Small thumbs press this key on a children's tablet, seldom in the middle. Datum: key centre, z 0 on the inner side of the case's face, +z outward; mm.
- It slides in a hole ø18.6. The face's outside is at z 4.
- Below it stands a silicone dome with a crown ø5, its top at z −0.8 when free. The dome snaps at about 2 N and makes contact once pushed down 1.6. It stands on a board at z −5.
- Two ribs inside the case, 1.8 apart, run from 10.6 to 12.9 from the centre and down to z −4.7. They are there to keep the key from turning.
- It is fitted from inside and must not come out through the face.
- It must not rattle at rest, must work when pressed at its rim, and must be easy to find by touch.
- 200,000 a year.

A cap guided tightly over its whole depth would jam when pressed at the rim. This one has 0.3 mm of play a side and bears on the dome only through a central cross-shaped stem, so it may tip and still press.

It is an ABS moulding, hollow from below with 1.2 mm side walls. The top is slightly domed and stands 1.3 mm above the face at its centre, where a thumb finds it. A flange reaching 1.2 mm beyond the cap stops it from leaving through the hole.

The stem ends at z −1.2. That presses the dome 0.4 mm at rest, which holds the flange against the face without rattle and leaves 1.2 mm of travel. A tab 1.2 mm wide runs between the two ribs with 0.3 mm a side, and keeps the key from turning.

The model, in CadQuery:

```python
"""Round cap."""

import math

import cadquery as cq

THICK = 27
WALL = 2
RIB = 1.2
FINE_DRAFT = 0.5
DECK = THICK - WALL  # the face is two walls thick round the key
UNDER = DECK - WALL
KEY_D = 18
KEY_TOP = 28.3
KEY_CROWN = 0.5
FLANGE = 1.2
KEY_TAB = 2.3
STEM = (4, 1)
PRELOAD = 0.4
DOME_HEIGHT = 4.2
KEY_BOARD_TOP = 18

height, board = KEY_TOP - UNDER, KEY_BOARD_TOP - UNDER
slope = math.tan(math.radians(FINE_DRAFT))

# drafted body with a domed top
radius = (KEY_D / 2) ** 2 / (2 * KEY_CROWN)
dome = cq.Workplane("XY", origin=(0, 0, height - radius)).sphere(radius)
blank_height = height + KEY_CROWN
body = (
    cq.Workplane("XZ")
    .polyline(
        [
            (0, 0),
            (KEY_D / 2, 0),
            (KEY_D / 2 - blank_height * slope, blank_height),
            (0, blank_height),
        ]
    )
    .close()
    .revolve(360, (0, 0, 0), (0, 1, 0))
    .intersect(dome)
)
body = (
    body.edges()
    .filter(lambda e: e.IsClosed() and e.Length() > 1 and e.Center().z > height / 2)
    .fillet(1.2)
)

# flange and key tab, all below the face
flange = cq.Workplane("XY").circle(KEY_D / 2 + FLANGE).extrude(-FLANGE)
tab = (
    cq.Workplane("XY")
    .center(KEY_D / 2 + FLANGE, 0)
    .rect(2 * KEY_TAB, RIB)
    .extrude(-FLANGE)
)
body = body.union(flange).union(tab)

# room inside the cap
room_r = KEY_D / 2 - RIB
room_top = height - KEY_CROWN - 1.5
lead_in = 0.7  # widens the room's mouth
cap_room = (
    cq.Workplane("XZ")
    .polyline(
        [
            (0, -FLANGE),
            (room_r + lead_in, -FLANGE),
            (room_r - lead_in * slope, -FLANGE + lead_in),
            (room_r - (room_top + FLANGE) * slope, room_top),
            (0, room_top),
        ]
    )
    .close()
    .revolve(360, (0, 0, 0), (0, 1, 0))
    .faces(">Z")
    .edges()
    .fillet(0.4)
)
body = body.cut(cap_room)

# cross-shaped stem, widening towards the cap
stem_start = board + DOME_HEIGHT - PRELOAD
stem_length = height - 1 - stem_start
spread = 2 * stem_length * slope
for x, y in (STEM, STEM[::-1]):
    bar = (
        cq.Workplane("XY", origin=(0, 0, stem_start))
        .rect(x, y)
        .workplane(offset=stem_length)
        .rect(x + spread, y + spread)
        .loft(ruled=True)
    )
    body = body.union(bar)

result = body
```
